In the sole of a toy robot runs a rattle ball whose twelve loose 4 mm beads must be seen, and this is one half of it. From the ball's middle plane and axis, the leg's bearing boss ends 14.6 mm out, and its socket, 4.3 to 4.5 mm in bore, supports the part from 15 mm and ends at 20.2 mm; the floor is 16 mm below the axis. The other half has a rim 2.2 mm thick with a step in its inner side, 1.3 mm deep and out to a radius of 14.9 mm, for a permanent joint that must hold 90 N. Neither beads nor ball may become a small part, which means anything that fits a 31.7 mm cylinder, and a 136 N push on the toy is shared by two feet. 60,000 a year, and as many again in white for a plain roller.

Beads that must be seen but never get out call for a clear, tough shell welded shut: polycarbonate, moulded, then joined by ultrasound.

The ball is 32 mm across at the seam, so even a whole one does not enter the 31.7 mm cylinder. Its end is flat, 13.9 mm from the middle once welded, and clears the boss by 0.7 mm.

A tongue fits the other half's step with 0.03 mm of play. On its end stands a ridge 0.4 mm high, which keeps the rims 0.3 mm apart until it melts. The closed tongue still ends 0.1 mm short of the step's floor, which leaves room for the melt. The weld is about 0.45 mm wide, so 90 N gives 90 / (2π × 14.3 × 0.45) = 2.2 MPa.

The 4 mm stub axle is moulded on and ends 18.4 mm out once welded. Its share of the push is 136 / 4 = 34 N, acting 2.8 mm from its root: 34 × 2.8 × 32 / (π × 4³) = 15 MPa.

The part in FreeCAD (millimetres):

```python
"""Ball cap, z outward along its axle. It is drawn before the weld, which brings it 0.3 nearer to the ball's middle plane at z = 0."""

import math
import FreeCAD as App
import Part
from FreeCAD import Vector

BALL_R = 16
AXLE_D = 4
BALL_END_R, BALL_HALF, BALL_WALL, STUB_TO, WELD_LAP, WELD_SINK = 9.5, 14.2, 2.2, 18.7, 1.3, 0.3


def outline(corners):
    """A face through the corners, each rounded by its radius."""
    points = [Vector(corner[0], 0, corner[1]) for corner in corners]
    ends = []
    for i, corner in enumerate(corners):
        here = points[i]
        if len(corner) < 3:
            ends.append((here,))
            continue
        back = (points[i - 1] - here).normalize()
        on = (points[(i + 1) % len(points)] - here).normalize()
        half, radius = back.getAngle(on) / 2, corner[2]
        leg = radius / math.tan(half)
        middle = (back + on).normalize() * (radius / math.sin(half) - radius)
        ends.append((here + back * leg, here + middle, here + on * leg))
    edges = []
    for end, following in zip(ends, [*ends[1:], ends[0]]):
        if len(end) > 1:
            edges.append(Part.Arc(*end).toShape())
        edges.append(Part.LineSegment(end[-1], following[0]).toShape())
    return Part.Face(Part.Wire(edges))


def turned(profile):
    """A profile of (radius, z) revolved about z."""
    return outline(profile).revolve(Vector(0, 0, 0), Vector(0, 0, 1), 360)


tongued = True

bore, floor, lap = BALL_R - BALL_WALL, BALL_HALF - BALL_WALL, BALL_R - BALL_WALL / 2
end = WELD_SINK + 0.1 - WELD_LAP
ridge = [(bore + 0.2, end), (bore + 0.45, -WELD_LAP), (bore + 0.55, -WELD_LAP), (bore + 0.8, end)]
seam = [(bore, end), *ridge, (lap - 0.03, end), (lap - 0.03, WELD_SINK), (BALL_R, WELD_SINK)] if tongued else [(bore, WELD_LAP), (lap, WELD_LAP), (lap, 0), (BALL_R, 0)]
half = turned([(0, floor), (BALL_END_R - 1, floor, 1), (bore - 0.2, 6.7, 10), *seam, (BALL_R - 0.2, 7.6, 12), (BALL_END_R, BALL_HALF, 2.5), (AXLE_D / 2, BALL_HALF),
               (AXLE_D / 2 - 0.05, STUB_TO - 0.4), (AXLE_D / 2 - 0.4, STUB_TO), (0, STUB_TO)])

result = half
Part.show(result)
```
